The shaft joins a motor's rotor to the wave generator of a flat reducer, in a lifting suit's hip.
- Datum: front face of the front bearing, on the axis.
- Two ball bearings 17 × 26 × 5, side by side, from 0 to 10 mm behind. Their inner rings are 19.9 mm outside and must be clamped.
- Behind them the rotor's carrier has a 17.02 mm socket, 2.4 mm deep, whose floor must not touch the shaft. Three M2.5 screws on a 12.4 mm circle pull it on, each reaching 3.5 mm into the shaft.
- Wave generator: rear face 6 mm ahead, bore 20, web 4 mm thick, four M3 × 8 screws on a 26 mm circle.
- The fixed bearing carrier leaves a 23.6 mm bore, then from 1.2 mm ahead a 34 mm recess.
- 0.9 N m from the motor at peak; up to 4,500 rpm.
- Humid air; 300 a year.

Rotor and wave generator must share one axis, so bearing seat and front spigot are turned on one piece. Stainless 303 cuts and taps easily and needs no plating in humid air.

The seat is 17 mm in diameter and 12 mm long: 10 mm for the bearings and 2 mm to centre the rotor's carrier. That stops 0.4 mm short of the socket's floor, so the screws squeeze the inner rings against the shoulder. The shoulder is 19.5 mm, which keeps it on the inner ring.

In front, a flange of 32 × 4 mm turns in the 34 mm recess with 1 mm round it and 0.8 mm behind. It takes the four M3 threads right through, and an M3 × 8 ends flush with its back. A 19.98 mm spigot, 3 mm long, centres the wave generator.

The M2.5 threads are 6 mm deep, more than the screws reach.

The part in CadQuery (millimetres):

```python
"""Rotor shaft. z points ahead, toward the wave generator; z = 0 is the flange's back, 2 mm ahead of the front bearing's front face, the brief's datum."""

from math import radians, tan
import cadquery as cq

LEAD_IN = 0.4  # chamfer on seats and spigots
SPLINE_Z = 4
CUP_BOSS_D = 32
WAVE_BORE = 20
WAVE_PCD = 26
SHAFT_D = 17
BALL_Z = -2
SHOULDER_D = 19.5
SHAFT_END = -14
BELL_PCD = 12.4

PITCH = {2.5: 0.45}


def tapped(size, depth):
    """A blind tapped hole from z = 0 up, with its core drilled three pitches deeper."""
    core, floor = (size - PITCH[size]) / 2, depth + 3 * PITCH[size]
    return (
        cq.Workplane("XZ")
        .polyline([(0, 0), (size / 2, 0), (size / 2, depth), (core, depth), (core, floor), (0, floor + core * tan(radians(20)))])
        .close()
        .revolve(360, (0, 0), (0, 1))
    )


SHAFT_THREAD = 6

shaft = (
    cq.Workplane("XY", origin=(0, 0, SHAFT_END))
    .circle(SHAFT_D / 2)
    .extrude(BALL_Z - SHAFT_END)
    .faces("<Z")
    .edges()
    .chamfer(LEAD_IN)
)
shoulder = cq.Workplane("XY", origin=(0, 0, BALL_Z)).circle(SHOULDER_D / 2).extrude(-BALL_Z)
flange = (
    cq.Workplane("XY")
    .circle(CUP_BOSS_D / 2)
    .extrude(SPLINE_Z)
    .faces("<Z")
    .edges()
    .chamfer(LEAD_IN)
)
spigot = (
    cq.Workplane("XY", origin=(0, 0, SPLINE_Z))
    .circle(WAVE_BORE / 2 - 0.01)
    .extrude(3)
    .faces(">Z")
    .edges()
    .chamfer(LEAD_IN)
)

flange_holes = cq.Workplane("XY").polarArray(WAVE_PCD / 2, 0, 360, 4).circle(3 / 2).extrude(SPLINE_Z)

thread = tapped(2.5, SHAFT_THREAD).val()
bell_holes = (
    cq.Workplane("XY", origin=(0, 0, SHAFT_END))
    .polarArray(BELL_PCD / 2, 0, 360, 3)
    .eachpoint(lambda loc: thread.moved(loc))
)

result = shaft.union(shoulder).union(flange).union(spigot).cut(flange_holes).cut(bell_holes)
```
